A cable bundle runs loose through a robot's upper arm and would beat against the tube whenever the arm swings. Guides along the tube keep it in the middle.

- Tube: 810 mm long, bore 111 mm, opening to 121 mm for the first 42 mm at each end.
- Bundle: 7.5 mm in diameter, already threaded and plugged in at the shoulder when the guide is fitted. Its end at the tube's open end carries crimped contacts, which get their plug later.
- The guide goes in from one open end, is pushed up to 600 mm along, and must stay there while the arm moves.
- It must come out again for service, without tools inside the tube.
- It must not chafe the wires.
- Needed: 600 a year.

Fastening anything 600 mm down a tube is awkward, so the guide holds by its own squeeze. A soft foam disc does that. It is 113 mm across, 2 mm over the bore, and 12 mm thick. It springs against the wall, and there is no fastening to undo.

The disc alone has nothing to pull it out by. A hand does not reach 600 mm into a 111 mm bore, and the bundle slides in the guide's hole. So before the guide goes in, a soft polyester tape 10 mm wide and 1.5 m long is laid across its leading face, close beside the bundle, with both ends led back past the rim to the open end. Pulled together, the ends draw the guide out; until then they lie tucked into the 111 mm bore, beyond the wider 42 mm at the tube's end, where the joint's spigot would pinch them.

The crimped contacts would catch in so close a hole, so the disc is not threaded over the bundle's end. A slit 2 mm wide runs from the 7.5 mm centre hole to the rim; the foam is opened there and put round the wires from the side. The hole matches the bundle, so the wires lie in foam and touch no hard edge.

Outline, hole and slit are all cut straight through the sheet, so one stroke of a steel-rule die makes the piece. The die is cheap and 600 a year use it well.

The model, in FreeCAD:

```python
"""Upper arm cable guide. A slit foam disc that holds the bus on the tube's axis. It is put round the bus at the tube's open end and pushed in; it holds by its squeeze, and a tape laid across its leading face, not drawn here, pulls it out again."""

import FreeCAD as App
import Part
from FreeCAD import Vector


class Tube:
    """A link's tube."""

    def __init__(self, d, wall, bundle):
        self.d = d
        self.wall = wall
        self.bundle = bundle  # the bus that runs through it


UPPER_TUBE = Tube(135, 12, 7.5)
GUIDE_T, GUIDE_GRIP, GUIDE_SLIT = 12, 2, 2
tube = UPPER_TUBE

d = tube.d - 2 * tube.wall + GUIDE_GRIP
guide = Part.makeCylinder(d / 2, GUIDE_T)
bore = Part.makeCylinder(tube.bundle / 2, GUIDE_T)
slit = Part.makeBox(d, GUIDE_SLIT, GUIDE_T, Vector(0, -GUIDE_SLIT / 2, 0))
guide = guide.cut(bore).cut(slit).removeSplitter()

result = guide
Part.show(result)
```
